This piece closes the top of a robot's watertight steel tub. Measure from the tub's middle: x left, y rearward, slopes from their upper edge.

- The side walls' inner faces are 298 mm apart. Their top edge is level to y = ±178, then falls at 28 degrees to y = ±239.
- A drive unit 260 mm long, lying across, goes in from above. Screws at x = ±113.5, y = ±135 are turned from above.
- A 300 x 352 mm lid sits on threaded supports whose 8 mm necks come up from below: x = ±141 at y = ±50 and ±150; x = -100, 0, 100 at y = ±165, but 15 instead of 0 at the rear.
- Rear slope: eight such necks, 11 and 59 mm down, at x = ±46 and ±138 (lower row: -31 for -46). Between the rows, controls up to 30 mm across behind their panel reach from x = -128 to 129.
- Front slope: three watertight M4 fixings, 110 mm apart, 35 mm down.
- Needed: 200 a year.

The deck has to follow the walls' outline, leave large openings and still weld up tight. One 2 mm S235 sheet with two 28 degree bends does this without a seam at the slopes. It is laser cut, so the openings and all 25 holes come with the blank.

The hatch is 264 mm wide, which passes the 260 mm drive unit with 2 mm at each side, and 310 mm long, so the screws at y = ±135 lie 20 mm inside its ends. That leaves 17 mm of deck along each wall, enough for the row of necks. The hatch corners have a 10 mm radius.

Neck holes are 8.3 mm, 0.15 mm clear all round, so the supports can be welded from below. The rear opening is 264 x 34 mm and clears the 30 mm controls by 2 mm above and below. The front slope has three 5.4 mm holes for self-clinching nuts with closed ends, which keep water out.

CAD program (build123d, mm):

```python
"""Deck."""

import math
from build123d import *

CLINCH_HOLE = {3: 4.2, 4: 5.4}
SHEET = 2
TUB_X, TUB_Y, SIDE_T = 152, 239, 3
WALL_X = TUB_X - SIDE_T
DECK_Z, DECK_Y, DECK_ANGLE = 240, 178, 28  # the rear end repeats the front
BROW_Z = DECK_Z - (TUB_Y - DECK_Y) * math.tan(math.radians(DECK_ANGLE))
HATCH_X, HATCH_Y, HATCH_R = 132, 155, 10
KEYING = 15  # one screw of the lid and one of the control panel stand off their pitch, so that each fits one way only
LID_SCREWS = [(s * (HATCH_X + 9), 100 * (k - 1.5)) for s in (1, -1) for k in range(4)] + [(100 * k + KEYING * ((s, k) == (1, 0)), s * (HATCH_Y + 10)) for s in (1, -1) for k in (-1, 0, 1)]
BOSS_NECK_D = 8
SLOPE_ROW = -35  # the row of screws and controls, down the deck's slopes
STRIP_SCREWS = [(110 * k, 0) for k in (-1, 0, 1)]
PANEL_OPENING = (264, 34, 6)
PANEL_SCREWS = [(92 * (k - 1.5) + KEYING * ((s, k) == (1, 1)), s * 24) for s in (1, -1) for k in range(4)]


def outline(*corners):
    """A sketch through corners (x, y) or (x, y, radius)."""
    with BuildSketch() as sketch:
        Polygon(*[corner[:2] for corner in corners], align=None)
        for x, y, *radius in corners:
            if radius and radius[0]:
                fillet(sketch.vertices().sort_by_distance((x, y, 0))[0], radius[0])
    return sketch.sketch


def strip_faces(points, thickness, radius):
    """The corners of both faces of a bent strip; the metal lies to the left of the line through points."""
    spots = [Vector(*p) for p in points]
    ways = [(b - a).normalized() for a, b in zip(spots, spots[1:])]
    near, far = [], []
    for spot, a, b in zip(spots, [ways[0], *ways], [*ways, ways[-1]]):
        other = spot + Vector(-a.Y - b.Y, a.X + b.X) * (thickness / (1 + a.dot(b)))
        turn = a.cross(b).Z
        radii = (0, 0) if abs(turn) < 1e-9 else (radius + thickness, radius) if turn > 0 else (radius, radius + thickness)
        near.append((spot.X, spot.Y, radii[0]))
        far.append((other.X, other.Y, radii[1]))
    return near, far


def strip(points, thickness, radius=None):
    """The section of a bent strip."""
    near, far = strip_faces(points, thickness, radius or thickness)
    return outline(*near, *far[::-1])


HALF_TURN = Rot(0, 0, 180)
FRONT_SLOPE = Pos(0, -DECK_Y, DECK_Z) * Rot(DECK_ANGLE, 0, 0)
STRIP_SEAT = FRONT_SLOPE * Pos(0, SLOPE_ROW)
PANEL_SEAT = HALF_TURN * STRIP_SEAT * HALF_TURN

top = Pos(0, 0, -DECK_Z)
with BuildPart() as piece:
    extrude(Plane.YZ * strip([(TUB_Y, BROW_Z - DECK_Z), (DECK_Y, 0), (-DECK_Y, 0), (-TUB_Y, BROW_Z - DECK_Z)], SHEET), WALL_X, both=True)
    with BuildSketch():
        RectangleRounded(2 * HATCH_X, 2 * HATCH_Y, HATCH_R)
        with Locations(*LID_SCREWS):
            Circle(BOSS_NECK_D / 2 + 0.15)
    extrude(amount=-SHEET, mode=Mode.SUBTRACT)
    with Locations(*[top * STRIP_SEAT * Pos(*spot) for spot in STRIP_SCREWS]):
        Hole(CLINCH_HOLE[4] / 2, SHEET)
    with BuildSketch(Plane(top * PANEL_SEAT)):
        RectangleRounded(*PANEL_OPENING)
        with Locations(*PANEL_SCREWS):
            Circle(BOSS_NECK_D / 2 + 0.15)
    extrude(amount=-SHEET, mode=Mode.SUBTRACT)

result = piece.part
```
